A clutch spring needs something to push on at its upper end, under a small toothed pulley. Pulley, spring and this part all turn together on one shaft.

With z = 0 at the pulley's lower face and z counted downward, the clutch gear's face is at 10.3 mm. The spring is 7.3 mm outside, of 0.8 mm wire, 17.6 mm long when free, with a rate of 2.25 N/mm. It should press with 18 to 20 N once fitted, and shortens by another 1 mm at each slip. The pulley's tooth grooves are open at this face and reach in to 6.3 mm diameter.

The shaft is 4.97 mm round with two flats 3.2 mm apart; the part is pushed on from below. Identical spindles stand 9 mm away on both sides. From 0 to 1 mm, a fixed ledge surrounds the row of spindles, which turn in its 9.3 mm wide slot. There is some grease. Quantity: 12,000 a year.

Without a seat, the spring's end coil, between 5.7 and 7.3 mm diameter, would lie partly over the open grooves. A plain disc bridges them. The load is only about 21 N and nothing slides at speed, so moulded acetal is enough, and at 12,000 a year a mould gives the flatted hole for nothing extra.

The disc is 1 mm thick. That leaves 9.3 mm for the spring, which then presses with (17.6 − 9.3) × 2.25 = 18.7 N. Its 8.2 mm diameter covers the whole coil and keeps 0.8 mm from the next spindle's disc and 0.55 mm from the fixed ledge.

The hole follows the shaft: 5.22 mm round, with flats 3.42 mm apart, so it slides on freely and turns with it. A 0.3 mm chamfer on the pulley side, which goes on first, leads it over the shaft. The rim has 1° of draft.

CAD program (OpenSCAD, mm):

```openscad
// Spring seat.
//
// Here z runs up from the spring's side; the pulley's lower face, z = 0 in the
// brief, lies on the top face, at z = SEAT_H.

$fn = 96;

SEAT_D = 8.2;
SEAT_H = 1;
SHANK_D = 5;
SHANK_AF = 3.2;
SLIDE_FIT = 0.12;
LEAD_IN = 0.3;
eps = 0.01;

// Half the bore's profile: half-width r, widened at 45 degrees to the top face.
function mouth(r) = [
    [0, -eps],
    [r, -eps],
    [r, SEAT_H - LEAD_IN],
    [r + LEAD_IN + eps, SEAT_H + eps],
    [0, SEAT_H + eps]
];

// The bore for the shank, larger by fit, with its lead-in.
module two_flats(fit) {
    intersection() {
        rotate_extrude()
            polygon(mouth((SHANK_D + fit) / 2));
        rotate([90, 0, 0])
            linear_extrude(2 * SHANK_D, center = true)
                union() {
                    half = mouth((SHANK_AF + fit) / 2);
                    polygon([
                        half[1], half[2], half[3],
                        [-half[3][0], half[3][1]],
                        [-half[2][0], half[2][1]],
                        [-half[1][0], half[1][1]]
                    ]);
                }
    }
}

difference() {
    cylinder(h = SEAT_H, r1 = SEAT_D / 2 - SEAT_H * tan(1), r2 = SEAT_D / 2);
    two_flats(SLIDE_FIT + 0.1);
}
```
